- This is the threaded centre of a fan-type ER25 collet nut. It presses the collet into the chuck, pulls it out again and carries the fan.
- Heights count from the collet's front face toward the spindle.
- Collet: cone 30° a side, 26 mm at height 5; groove from 5 to 8.1, root 22 mm; slotted, so its collar springs inward. It must stay in the loose nut. Shanks to 16 mm pass.
- Chuck: M32 x 1.5 right-hand thread, 14 mm long; its nose comes down to height 7.1 at the end of travel.
- Aluminium fan: bore 42 ±0.008 mm from 0 to 17, then 39 mm up to its rear face at 20. It may be warmed to 100 °C.
- Loads: 130 N m either way between fan and thread, 25 kN along the axis, 24,000 rpm.
- Seat run-out under 0.01 mm; little unbalance.
- Ten tool changes a day, in wood dust.
- Yearly need: 1,500.

Thread and seat slide under load at every tool change, with up to 25 kN at worst, so the core is 42CrMo4, turned from tempered bar and then nitrided. That gives a hard skin without a quench to move the thread.

The fan is held by a bonded shrink fit. Two ground lands, 42.04 mm at the nose and 42.06 mm behind, enclose a 41.9 mm recess for retaining compound. The nose is the looser one because clamping swells it. The shoulder at 17 mm stops the fan.

Inside, a 21 mm opening leads to the 30° seat and a 28.5 mm recess for the collar. The lip, from 5.8 to 6.8 mm, clears the chuck's nose. Its 25.5 mm bore is 1.2 mm off centre: one side hooks 1.45 mm behind the collar while the other lets it snap past. A flat 2.5 mm wide in the outer recess balances it. R0.5 at the roots of relief and recess eases the stress there.

CAD program (build123d, mm):

```python
"""Core."""

import math
from build123d import *

EDGE = 0.3
CORE_BORE_D = 42  # outside of a plain ER25 nut
CORE_FIT, NOSE_FIT = 0.06, 0.04  # on two bonded lands that centre and drive the impeller; clamping swells the nose by the difference
BOND_PLAY, BOND_Z, BOND_L, BOND_RAMP = 0.1, 4, 6, 0.5  # room for retaining compound, between the lands and round the neck
CORE_L = 20  # length of a plain ER25 nut
NECK_BORE_D = 39
NECK_L = 3  # its shoulder keeps the impeller from moving toward the work
THREAD_D = 32
THREAD_L = 10.5
MOUTH_D, MOUTH_L, MOUTH_CHAMFER = 33, 1.2, 0.7
RELIEF_D = 32.5
ROOT_R = 0.5  # at the roots of neck, lip and nose
NOSE_D, NOSE_LAND, NOSE_CHAMFER = 21, 0.7, 0.8
SEAT_ANGLE, SEAT_TOP = 30, 3.8  # ER25 collet nose seat
RECESS_D = 28.5  # room for the collet's 26 mm collar
LIP_D, LIP_OFFSET, LIP_Z, LIP_L = 25.5, 1.2, 5.8, 1  # off-centre lip that snaps over the collar into the ER25 collet's groove
FLAT_W = 2.5  # a flat under the impeller balances the lip in its own plane
LEAD_L, LEAD_ANGLE = 0.8, 20  # lead-in of the pressed pieces


def tan(degrees):
    return math.tan(math.radians(degrees))


NECK_D = NECK_BORE_D - BOND_PLAY
BOND_D = CORE_BORE_D - BOND_PLAY
CORE_D, FRONT_D = CORE_BORE_D + CORE_FIT, CORE_BORE_D + NOSE_FIT
LANDS = [(FRONT_D / 2, NOSE_CHAMFER), (FRONT_D / 2, BOND_Z), (BOND_D / 2, BOND_Z + BOND_RAMP), (BOND_D / 2, BOND_Z + BOND_L - BOND_RAMP),
         (CORE_D / 2, BOND_Z + BOND_L), (CORE_D / 2, CORE_L - NECK_L - LEAD_L)]
SEAT_D = NOSE_D + 2 * (SEAT_TOP - NOSE_LAND) * tan(SEAT_ANGLE)
LIP_MIDDLE = LIP_Z + LIP_L / 2
LIP_MOMENT = math.pi / 4 * LIP_D**2 * LIP_L * LIP_OFFSET
FLAT_HALF = (1.5 * LIP_MOMENT / FLAT_W) ** (1 / 3)  # half the chord of a segment of that moment
FLAT_X = -round(math.sqrt(BOND_D**2 / 4 - FLAT_HALF**2), 2)
THREAD_TOP = CORE_L - MOUTH_L - (MOUTH_D - THREAD_D) / 2
LEAD = LEAD_L * tan(LEAD_ANGLE)

neck_root, relief_root = (NECK_D / 2, CORE_L - NECK_L), (RELIEF_D / 2, LIP_Z + LIP_L)
recess_roots = (RECESS_D / 2, LIP_Z), (RECESS_D / 2, SEAT_TOP)
with BuildPart() as core:
    with BuildSketch(Plane.XZ) as section:
        Polygon((NOSE_D / 2, 0), (FRONT_D / 2 - NOSE_CHAMFER, 0), *LANDS, (CORE_D / 2 - LEAD, CORE_L - NECK_L), neck_root,
                (NECK_D / 2, CORE_L - EDGE), (NECK_D / 2 - EDGE, CORE_L),
                (MOUTH_D / 2 + MOUTH_CHAMFER, CORE_L), (MOUTH_D / 2, CORE_L - MOUTH_CHAMFER), (MOUTH_D / 2, CORE_L - MOUTH_L),
                (THREAD_D / 2, THREAD_TOP), (THREAD_D / 2, CORE_L - THREAD_L),
                (RELIEF_D / 2, CORE_L - THREAD_L), relief_root, (NOSE_D / 2, LIP_Z + LIP_L), (NOSE_D / 2, LIP_Z),
                *recess_roots, (SEAT_D / 2, SEAT_TOP), (NOSE_D / 2, NOSE_LAND), align=None)
        fillet([section.vertices().sort_by_distance(root)[0] for root in (neck_root, relief_root, *recess_roots)], ROOT_R)
    revolve(axis=Axis.Z)
    with BuildSketch(Plane.XY.offset(LIP_MIDDLE)):
        with Locations((LIP_OFFSET, 0)):
            Circle(LIP_D / 2)
        with Locations((FLAT_X, 0)):
            Rectangle(CORE_D / 2, CORE_D, align=(Align.MAX, Align.CENTER))
    extrude(amount=FLAT_W / 2, both=True, mode=Mode.SUBTRACT)

result = core.part
```
